A sealed nitrogen cabinet needs a roof panel, 400 a year, that closes the space between side walls 1,197.6 apart and reaches 604.4 from its front edge to the back panel. At the front, the top rail's upper flange lies on the roof and covers its first 14.8 mm. A controller board is fitted into that rail from inside the cabinet, through the rail's open back. Once in place, the board's upper edge is 7.8 below the roof's upper face. A stiffening rib 1,069 long, which carries cables, is welded across the middle of the underside. The gas may press outward with 200 Pa if a regulator fails.

The roof carries little: 200 Pa over 1.20 x 0.60 m is 144 N, spread out and backed by the rib. So 1.2 mm S235 sheet is enough, laser cut and folded.

Flanges 14 mm deep turn down along both sides and the rear, where they are welded to the walls and the back panel. The front edge stays flat. A 14 mm flange there would hang 6 mm below the upper edge of the controller board, across the way it is fitted. The flat edge slides under the rail's flange instead, and the 14.8 mm lap is wide enough for spot welds.

The rear corners are relieved by 3 mm for folding and welded shut to hold the gas. Coating follows welding. Spot welds alone would let gas out between them, so the lapped seams then get a bead of sealant, which is not drawn.

CAD program (FreeCAD, mm):

```python
"""Top. Upside down, from its front edge. It has no flange there, which leaves the top rail open for the controller."""

import math

import FreeCAD as App
import Part
from FreeCAD import Vector

T = 1.2
RELIEF = 3
SEAM = 0.2
WIDTH = 1200
DEPTH = 640
FACE = 32  # the frame's face, behind the doors
TOP_FLANGE = 14
HALF = WIDTH / 2
WALL = HALF - T
REAR = DEPTH - 2 * T


def pan_wall(length, depth):
    """One wall of a pan, along y, its outside on x = 0."""
    end = length / 2
    run = end - T - SEAM

    def point(x, z):
        return Vector(x, -run, z)

    def bend(radius):
        middle = radius * math.sqrt(0.5)
        return Part.Arc(
            point(-2 * T, 2 * T - radius),
            point(-2 * T + middle, 2 * T - middle),
            point(-2 * T + radius, 2 * T),
        ).toShape()

    outline = Part.Wire([
        Part.makeLine(point(-RELIEF, 0), point(-2 * T, 0)),
        bend(2 * T),
        Part.makeLine(point(0, 2 * T), point(0, depth)),
        Part.makeLine(point(0, depth), point(-T, depth)),
        Part.makeLine(point(-T, depth), point(-T, 2 * T)),
        bend(T),
        Part.makeLine(point(-2 * T, T), point(-RELIEF, T)),
        Part.makeLine(point(-RELIEF, T), point(-RELIEF, 0)),
    ])
    wall = Part.Face(outline).extrude(Vector(0, 2 * run, 0))
    reliefs = [
        Part.makeBox(
            2 * RELIEF, 2 * RELIEF, 2 * RELIEF, Vector(-RELIEF, y - RELIEF, -RELIEF)
        )
        for y in (end, -end)
    ]
    return wall.cut(reliefs)


def pan(length, width, depth):
    """A pan with its web on z = 0, and relieved corners."""
    web = Part.makeBox(
        length - 2 * RELIEF,
        width - 2 * RELIEF,
        T,
        Vector(RELIEF - length / 2, RELIEF - width / 2, 0),
    )
    walls = []
    for i in range(4):
        span, run = (width, length) if i % 2 else (length, width)
        wall = pan_wall(run, depth).translated(Vector(span / 2, 0, 0))
        walls.append(wall.rotated(Vector(0, 0, 0), Vector(0, 0, 1), 90 * i))
    return web.multiFuse(walls).removeSplitter()


rear_half = Part.makeBox(WIDTH, DEPTH, DEPTH, Vector(-HALF, -DEPTH, -DEPTH / 2))

result = pan(2 * WALL, 2 * (REAR - FACE - T), TOP_FLANGE).common(rear_half).removeSplitter()
Part.show(result)
```
